- The screw raises and lowers a wire clamp. It turns in place and must never fall out of the case.
- Datum: the top of the hardened pad that its tip stands on, mm.
- Clamp thread: M5 × 0.8, 4 deep. It travels between heights 0.2 and 11.9.
- Case ledge: top at 13.4, with a 5.6 hole for the shank. It takes the screwdriver's push.
- Case keeper: underside at 17.2, with a 7 mm round well above it for the screwdriver. The screw pushes up against it when the clamp is let down.
- Tightened to 2.5 Nm with an H2 cross bit or a flat blade, which gives 2,500 N.
- The case is closed round the screw, so it need not pass through the well.
- 600,000 a year, in air up to 60 °C.

Strength, a driver recess and captivity settle this part. At 2,500 N an M5 thread sees 2,500/14.2 = 176 MPa in its stress area, plus twist. 23MnB4, hardened to class 8.8, carries that easily. At this volume the blank is cold headed, the thread rolled, and the screw zinc plated.

The shank is 13.5 mm long, so the thread covers the clamp's whole travel and the head just clears the ledge when the tip stands on the pad. The tip has a 0.6 mm chamfer to start the thread.

The head is 8 mm across, wider than the 7 mm well, so the case keeps it. At 3.5 mm high it floats 0.3 mm between ledge and keeper. The height also gives room for a cross 2.5 mm deep, with a core tapering from 3 to 2 mm for the H2 bit. A slot 1.2 mm wide and deep takes the flat blade.

The part in build123d (millimetres):

```python
"""Terminal screw. Pan head with a slot and a cross for the bit H2 of ISO 4757. The core is coned; the wings' ends are upright"""

from build123d import *

thread_d = 5
shank_length = 13.5
head_d = 8
head_height = 3.5
cross_span, cross_width, cross_depth, core_d, slot_depth = 4.9, 1.2, 2.5, (2, 3), 1.2


def outline(corners):
    """A face through corners (x, y) or (x, y, radius)."""
    face = Face(Wire.make_polygon([tuple(c)[:2] for c in corners]))
    for x, y, r in (tuple(c) for c in corners if len(tuple(c)) == 3 and tuple(c)[2]):
        face = face.fillet_2d(r, [face.vertices().sort_by_distance((x, y, 0))[0]])
    return face if face.normal_at().Z > 0 else -face


top = shank_length + head_height
with BuildPart() as screw:
    with BuildSketch(Plane.XZ):
        add(outline([(0, 0), (thread_d / 2 - 0.6, 0), (thread_d / 2, 0.6), (thread_d / 2, shank_length),
                     (head_d / 2, shank_length), (head_d / 2, top, 1), (core_d[1] / 2, top), (core_d[0] / 2, top - cross_depth), (0, top - cross_depth)]))
    revolve(axis=Axis.Z)
    with BuildSketch(Plane.XY.offset(top)):
        Rectangle(cross_span, cross_width)
        Rectangle(cross_width, cross_span)
    extrude(amount=-cross_depth, mode=Mode.SUBTRACT)
    with Locations((0, 0, top)):
        Box(2 * head_d, cross_width, 2 * slot_depth, mode=Mode.SUBTRACT)

result = screw.part
```
